Design the removable control panel at the back of an outdoor robot, ten a year, which sheds rain and takes the push of a hand on its stop button. It lies on a frame with a slope 177 mm long at 41° to the level and an upright face 130 mm high below, across a hull 360 mm wide; from the middle of the slope's top edge, M4 threads wait at 16 mm down (±65, ±165) and 157 mm down (±165), and on the upright face 113 mm below the bend (±52, ±165). It must carry a start button and data socket with 16 mm threads, a stop button, key switch, service and charging sockets with 22 mm threads, and a snap-in voltmeter of 45 × 26 mm, all within the frame's opening: ±145 mm across, 28 to 158 mm down the slope.

Controls belong on the slope, where they are seen and pressed from above; the upright face only covers the hull. A single sheet with one 49° bend spans both without a joint for rain to enter. It is 1.9 mm S235, laser cut with all its openings, bent and powder coated.

The panel is 358 mm wide, 1 mm inside the hull at each side. Ten 4.5 mm holes match the frame's threads, so the rim supports it all round the opening. It is bedded there on non-setting sealant, since rain would otherwise creep under its top edge and into the opening.

Round holes are 0.3 mm over the controls' threads, and the voltmeter's window is 45.4 × 26.4 mm. The stop button sits near the middle, 18 mm off centre and 100 mm down. The charging socket is lowest, at 140 mm, so its cable hangs clear of the other controls.

CAD program (FreeCAD, mm):

```python
"""Rear panel, in the robot's coordinates: x across, y forward, z up from the ground. The middle of the slope's top edge lies at (0, -404.4, 311.1)."""

import math
import FreeCAD as App
import Part
from FreeCAD import Vector

GAUGE_14 = 1.9
CLEAR = {3: 3.4, 4: 4.5, 5: 5.5, 6: 6.6, 8: 9, 10: 11, 16: 17}  # holes for screws
HULL_Z = 65
REAR_Y, KNEE_Z, PANEL_SLOPE, PANEL_LENGTH, PANEL_X = -538, 195, 41, 177, 179
PANEL_SCREWS = [(x, 16) for x in (-165, -65, 65, 165)] + [(x, 157) for x in (-165, 165)]  # across, down the slope
APRON_SCREWS = [(x, 82) for x in (-165, -52, 52, 165)]  # across, height
CONTROLS = {"Voltmeter": (0, 48), "Start button": (-22, 88), "Stop button": (18, 100), "Key switch": (70, 50), "Data socket": (70, 94), "Service socket": (-100, 59), "Charging socket": (0, 140)}
CONTROL_HOLES = {"Start button": 16, "Stop button": 22, "Key switch": 22, "Data socket": 16, "Service socket": 22, "Charging socket": 22}
METER_CUT = (45, 26)
OVERCUT = 1  # cutters stand out this far on both sides of the sheet


def bore(d, at, plane):
    """Cutters for holes through the sheet whose outer face lies on the plane."""
    cutters = []
    for x, y in at:
        cutter = Part.makeCylinder(d / 2, GAUGE_14 + 2 * OVERCUT, Vector(x, y, -GAUGE_14 - OVERCUT))
        cutters.append(cutter.transformed(plane.toMatrix()))
    return cutters


SLOPE = Vector(0, math.cos(math.radians(PANEL_SLOPE)), math.sin(math.radians(PANEL_SLOPE)))
PANEL_TOP = Vector(0, REAR_Y, KNEE_Z) + SLOPE * PANEL_LENGTH
PANEL = App.Placement(PANEL_TOP, App.Rotation(Vector(1, 0, 0), PANEL_SLOPE))  # outer face of the control slope
APRON = App.Placement(Vector(0, REAR_Y, 0), App.Rotation(Vector(1, 0, 0), 90))


def down_slope(points):
    return [(x, -s) for x, s in points]


def make_sheet():
    """Bent sheet, with an inner bend radius equal to its thickness."""
    inner_r, outer_r = GAUGE_14, 2 * GAUGE_14
    setback = outer_r * math.tan(math.radians(90 - PANEL_SLOPE) / 2)
    centre = Vector(0, REAR_Y + outer_r, KNEE_Z - setback)

    # directions out of the apron, the middle of the bend and the slope
    back = Vector(0, -1, 0)
    up = Vector(0, -SLOPE.z, SLOPE.y)
    middle = (back + up).normalize()

    bottom = Vector(0, REAR_Y, HULL_Z)
    bottom_inside = bottom - back * GAUGE_14
    top_inside = PANEL_TOP - up * GAUGE_14
    profile = Part.Wire([
        Part.LineSegment(bottom, centre + back * outer_r).toShape(),
        Part.Arc(centre + back * outer_r, centre + middle * outer_r, centre + up * outer_r).toShape(),
        Part.LineSegment(centre + up * outer_r, PANEL_TOP).toShape(),
        Part.LineSegment(PANEL_TOP, top_inside).toShape(),
        Part.LineSegment(top_inside, centre + up * inner_r).toShape(),
        Part.Arc(centre + up * inner_r, centre + middle * inner_r, centre + back * inner_r).toShape(),
        Part.LineSegment(centre + back * inner_r, bottom_inside).toShape(),
        Part.LineSegment(bottom_inside, bottom).toShape(),
    ])
    return Part.Face(profile).translated(Vector(-PANEL_X, 0, 0)).extrude(Vector(2 * PANEL_X, 0, 0))


def make_rear_panel():
    cutters = bore(CLEAR[4], down_slope(PANEL_SCREWS), PANEL)
    cutters += bore(CLEAR[4], APRON_SCREWS, APRON)
    for name, d in CONTROL_HOLES.items():
        cutters += bore(d + 0.3, down_slope([CONTROLS[name]]), PANEL)

    x, y = down_slope([CONTROLS["Voltmeter"]])[0]
    width, height = METER_CUT[0] + 0.4, METER_CUT[1] + 0.4
    meter = Part.makeBox(width, height, GAUGE_14 + 2 * OVERCUT, Vector(x - width / 2, y - height / 2, -GAUGE_14 - OVERCUT))
    cutters.append(meter.transformed(PANEL.toMatrix()))
    return make_sheet().cut(cutters)


result = make_rear_panel()
Part.show(result)
```
